- Fixed half of a folding arm's hinge on a spraying drone; 12,000 a year.
- Datum: centre of the seat on the body, x outward along the arm.
- Body: flat seat with a 44 mm bore and six M4 threads on a 59 mm circle.
- Moving half: a knuckle 30 mm wide turns on an 8 mm pin parallel to z at x 52, y 30. Flanged bushes take it to 32 or 32.3 mm. It swings 109° toward +y, and its heel then lands on a face at y 24.5.
- Arm straight: the moving half butts at x 82, with a tongue 30 mm wide running back to the knuckle.
- A hand-turned collar screws on behind the butt face: square thread 52 x 4.
- Power leads, a signal cable and an 8 mm hose pass through the middle.
- Rotor thrust: 255 N at x 795, across the arm.
- Outdoors, in crop spray.

Thrust puts 255 × 0.795 = 203 N m on the seat. Shared by six screws on a 59 mm circle, the hardest-pulled one sees about 203 / (3 × 0.0295) = 2.3 kN, which an M4 can hold. The flange is 68 mm across and about 5 mm thick.

At 12,000 a year I die-cast it in A380, fork included, and machine only what mates. The 43.9 mm pilot, the seat, the butt face and the thread are turned, which keeps them in line. The fork is milled to a 32.3 mm gap, and its floor at y 24.5 is the folding stop. A slot of the same width opens the barrel's side for the tongue.

The bore is 39 mm at the seat and widens to 44 mm at the mouth, so cables don't meet a narrowing edge when the arm folds. The barrel's wall is thinnest just behind the thread, at about 2.2 mm.

The model, in build123d:

```python
"""Hinge root."""

from collections import namedtuple
from functools import cache
from math import cos, radians, sin, tan
from build123d import *

FLANGE_D, FLANGE_T, FLANGE_PCD, FLANGE_DRAFT, PILOT_D, PILOT_L = 68, 5, 59, 0.7, 44, 4
ROOT_D, ROOT_BORE, JOINT_X = 48, 39, 82
PIN_X = 52
PIN_Y = 30
PIN_D = 8
KNUCKLE_R = 9
FORK_GAP = 32.3
FORK_W = 43
STOP_Y = 24.5
SLOT_X = 43
SLOT_R = 3.5
LOCK_D = 52
LOCK_CORE = 49.3
LOCK_PITCH = 4
LOCK_GROOVE = 2.15
LOCK_X = 67
LOCK_TURNS = 4
ROOT_GROOVE_X = 62.6
GROOVE_TURNS = LOCK_TURNS + 1
Drilled = namedtuple("Drilled", "at along d depth tap blind lead", defaults=(False, False, 0))
COARSE = {2.5: 0.45, 3: 0.5, 4: 0.7, 5: 0.8, 6: 1.0}
DOWN = (0, 0, -1)
ALONG_X = Plane.YZ


def slope(angle):
    return tan(radians(angle))


def polar(r, angle):
    return r * cos(radians(angle)), r * sin(radians(angle))


def outline(points, plane=Plane.XY, corner=0):
    face = Face(Wire.make_polygon(points))
    face = face if face.normal_at().Z > 0 else Face(Wire.make_polygon(points[::-1]))
    return plane * (face.fillet_2d(corner, face.vertices()) if corner else face)


def slab(length, width, corner, at=(0, 0, 0), plane=Plane.XY):
    with BuildSketch(mode=Mode.PRIVATE) as sketch:
        RectangleRounded(length, width, corner)
    return plane * (Pos(*at) * sketch.face())


def revolved(points, plane=Plane.XY):
    """A (radius, height) outline revolved about the plane's normal."""
    return plane * Solid.revolve(outline(points, Plane.XZ), 360, Axis.Z)


def turned(points, plane=Plane.XY, mode=Mode.ADD):
    revolve(plane * outline(points, Plane.XZ), Axis(plane.origin, plane.z_dir), mode=mode)


def drill(holes):
    bores = []
    for hole in holes:
        r = hole.d / 2
        points = [(0, 0), (r + hole.lead, 0), *([(r, hole.lead)] if hole.lead else []), (r, hole.depth)]
        if hole.blind:
            r, floor = r - COARSE[hole.d] / 2, hole.depth + 3 * COARSE[hole.d]
            points += [(r, hole.depth), (r, floor), (0, floor + 0.6 * r)]
        else:
            points += [(0, hole.depth)]
        bores.append(revolved(points, Plane(hole.at, z_dir=hole.along)))
    add(bores, mode=Mode.SUBTRACT)


FLANGE_SPOTS = [polar(FLANGE_PCD / 2, a) for a in range(0, 360, 60)]


def flange_face(y):
    """The outer face of the root's flange, which has draft to both sides."""
    return FLANGE_T + (FLANGE_D / 2 - abs(y)) * slope(FLANGE_DRAFT)


def lock_groove(inner, outer, start):
    """The square thread's groove between two diameters, turn by turn from x = start."""
    section = outline([(inner / 2, 0), (outer / 2, 0), (outer / 2, LOCK_GROOVE), (inner / 2, LOCK_GROOVE)], Plane.XZ)
    turn = Solid.sweep(section, Wire([Edge.make_helix(LOCK_PITCH, LOCK_PITCH, inner / 2)]), is_frenet=True)
    for k in range(GROOVE_TURNS):
        add(ALONG_X.offset(start + k * LOCK_PITCH) * turn, mode=Mode.SUBTRACT)


ROOT_WAY = [(0, -PILOT_L - 1), (ROOT_BORE / 2 + 0.3, -PILOT_L - 1), (ROOT_BORE / 2, 6), (ROOT_BORE / 2 + 1.5, 12), (ROOT_BORE / 2 + 2.6, JOINT_X + 1), (0, JOINT_X + 1)]


@cache
def root_casting(stock=0.5):
    with BuildPart() as root:
        extrude(outline([(-stock, -40), (flange_face(40), -40), (flange_face(0), 0), (flange_face(40), 40), (-stock, 40)]), 40, both=True)
        turned([(0, -2), (FLANGE_D / 2, -2), (FLANGE_D / 2, 9), (0, 9)], ALONG_X, Mode.INTERSECT)
        pilot, thread = PILOT_D / 2 - 0.05 + stock, LOCK_D / 2 + stock
        turned([(0, -PILOT_L - stock), (pilot, -PILOT_L - stock), (pilot + 0.2, 0), (ROOT_D / 2 + 1.5, 0), (ROOT_D / 2 + 1.5, 5.5), (ROOT_D / 2, 8), (ROOT_D / 2, LOCK_X - 3),
                (thread, LOCK_X + 1), (thread, JOINT_X + stock), (0, JOINT_X + stock)], ALONG_X)
        with BuildPart() as fork:
            with BuildSketch():
                with Locations((PIN_X, PIN_Y)):
                    Circle(KNUCKLE_R)
                add(outline([(22, 8), (PIN_X + KNUCKLE_R + 0.5, 8), Vector(PIN_X, PIN_Y) + Vector(polar(KNUCKLE_R, 6)), Vector(PIN_X, PIN_Y) + Vector(polar(KNUCKLE_R, 140))]))
            extrude(amount=FORK_W, both=True)
            ear = lambda y: FORK_W / 2 - (y - PIN_Y) * slope(1)
            extrude(outline([(10, ear(10)), (40, ear(40)), (40, -ear(40)), (10, -ear(10))], Plane.YZ), JOINT_X, mode=Mode.INTERSECT)
            gap = FORK_GAP / 2 - stock
            extrude(outline([(STOP_Y + stock, gap - 0.3), (40, gap), (40, -gap), (STOP_Y + stock, 0.3 - gap)], Plane.YZ), JOINT_X, mode=Mode.SUBTRACT)
        turned(ROOT_WAY, ALONG_X, Mode.SUBTRACT)
    return root.part


ROOT_HOLES = [Drilled((0, y, z), (1, 0, 0), 4.5, 6) for y, z in FLANGE_SPOTS]
PIN_HOLE = Drilled((PIN_X, PIN_Y, FORK_W / 2 + 0.2), DOWN, PIN_D, FORK_W + 1)

with BuildPart() as root:
    add(root_casting())
    pilot, thread = PILOT_D / 2 - 0.05, LOCK_D / 2
    turned([(0, -9), (40, -9), (40, 0), (pilot, 0), (pilot, 0.5 - PILOT_L), (pilot - 0.5, -PILOT_L), (0, -PILOT_L)], ALONG_X, Mode.SUBTRACT)
    turned([(0, JOINT_X), (thread - 1, JOINT_X), (thread, JOINT_X - 1), (thread, LOCK_X - 3), (30, LOCK_X - 3), (30, 90), (0, 90)], ALONG_X, Mode.SUBTRACT)
    lock_groove(LOCK_CORE, LOCK_D + 2, ROOT_GROOVE_X)
    with Locations((PIN_X, STOP_Y + 10, 0)):
        Box(60, 20, FORK_GAP, mode=Mode.SUBTRACT)
    extrude(slab(60, FORK_GAP, SLOT_R, (SLOT_X + 30, 0, -STOP_Y - 3), Plane.XZ), 14, mode=Mode.SUBTRACT)
    drill([*ROOT_HOLES, PIN_HOLE])

result = root.part
```
